- Job: the fore-and-aft tube on top of a 1:16 baler model, with the rounded upper end of the chain guard at its front. It is for looks, but hands will lean on it.
- Datum: the front of two holes in the case's flat top. The second is 62.1 mm behind it. Both are 1.5 mm across and 2.4 mm deep.
- The case's own chain guard ends flush with the top. It is 4.2 mm wide, centred on the front hole, and reaches 4.8 mm outboard.
- An upright plate stands 3.5 mm behind the rear hole. The tube should seem to run into it.
- A crank swings 0.3 mm above the top, from 8 to 40 mm behind the datum and from 7.5 mm inboard of the holes.
- A flywheel turns 4 mm outboard of the holes. It rises 4.7 mm above the top, from 11 to 37 mm behind the datum.
- Load: 30 N down at mid-length.
- Indoors, dry. 10,000 a year.

The piece must look like a tube and take a hand's 30 N between two feet 62.1 mm apart. That is 30 × 62.1 / 4 = 466 N mm, so I choose die-cast zinc, painted.

The tube is 6 mm across and parted on its axis. A solid bar would be a thick lump in the die, so a pocket 2.6 mm wide is cored from below, where nobody sees it. It leaves 1.7 mm at the sides and 1.8 mm on top. The bending stress there is about 41 MPa, low for zinc.

The front foot is the chain guard itself: 4.2 mm thick to match the one below, 12.4 mm wide, with a round top. The rear foot is a 2 mm bracket. A thinner 3.6 mm stub runs on and stops 0.2 mm short of the upright plate, so the two never fight for position.

Two cast pegs, 1.4 mm across and 1.7 mm long, are glued in the holes. The tube's underside clears the case by 2 mm, and its inboard edge stays 3 mm from the crank's path. Its outboard edge stays 2.5 mm from the flywheel.

The model, in CadQuery:

```python
"""Top tube, drawn in the baler's place: x to the rear, y inboard, z up.

The brief's datum, the mouth of the front hole, is at (-69.4, -12.5, 32.5).
"""

import cadquery as cq
from math import radians, tan

DRAFT = 1
SLOPE = tan(radians(DRAFT))
PEG = 1.4
PEG_LENGTH = 1.7
TOP = 32.5
RAIL_Y = 12.5
TUBE_Y, TUBE_Z, TUBE_D, TUBE_PEGS = -11, 37.5, 6, (-69.4, -7.3)
SHIELD_X = -3

front, rear = TUBE_PEGS
tube = cq.Workplane("YZ", origin=(front, TUBE_Y, TUBE_Z)).circle(TUBE_D / 2).extrude(rear - front)

# cored from below
core_start, core_end = front + 3, rear - 2
core = (
    cq.Workplane("XY", origin=((core_start + core_end) / 2, TUBE_Y, TUBE_Z - TUBE_D / 2))
    .placeSketch(cq.Sketch().rect(core_end - core_start, 2.6).vertices().fillet(1))
    .extrude(TUBE_D / 2 + 1.2, taper=DRAFT)
)

# front guard: its two ends lean in from the parting at the tube's axis
outline = (
    cq.Sketch()
    .polygon(
        [
            (TUBE_Y - 6.2, TOP),
            (TUBE_Y + 6.2, TOP),
            (TUBE_Y + 6.3, 43.8),
            (TUBE_Y - 6.3, 43.8),
            (TUBE_Y - 6.2, TOP),
        ]
    )
    .vertices(">Y")
    .fillet(6.2)
)
reach = 10
lean = reach * SLOPE
wedge = (
    cq.Workplane("XZ", origin=(front, TUBE_Y, TUBE_Z))
    .polyline(
        [
            (-2.1, 0),
            (-2.1 + lean, -reach),
            (2.1 - lean, -reach),
            (2.1, 0),
            (2.1 - lean, reach),
            (-2.1 + lean, reach),
        ]
    )
    .close()
    .extrude(20, both=True)
)
guard = (
    cq.Workplane("YZ", origin=(front - 2.1, 0, 0))
    .placeSketch(outline)
    .extrude(4.2)
    .intersect(wedge)
)

# rear bracket
section = cq.Sketch().rect(2, 7.6).vertices().fillet(0.5)
middle = (rear, TUBE_Y, TUBE_Z)
bracket_up = (
    cq.Workplane("XY", origin=middle)
    .placeSketch(section)
    .extrude(41.3 - TUBE_Z, taper=DRAFT)
)
bracket_down = (
    cq.Workplane(cq.Plane(origin=middle, xDir=(1, 0, 0), normal=(0, 0, -1)))
    .placeSketch(section)
    .extrude(TUBE_Z - TOP, taper=DRAFT)
)

spigot = cq.Workplane("YZ", origin=middle).circle(3.6 / 2).extrude(SHIELD_X - 1 - rear)

pegs = (
    cq.Workplane("XY", origin=(0, 0, TOP))
    .pushPoints([(front, -RAIL_Y), (rear, -RAIL_Y)])
    .circle(PEG / 2)
    .extrude(-PEG_LENGTH)
)

result = (
    tube.cut(core)
    .union(guard)
    .union(bracket_down)
    .union(bracket_up)
    .union(spigot)
    .union(pegs)
)
```
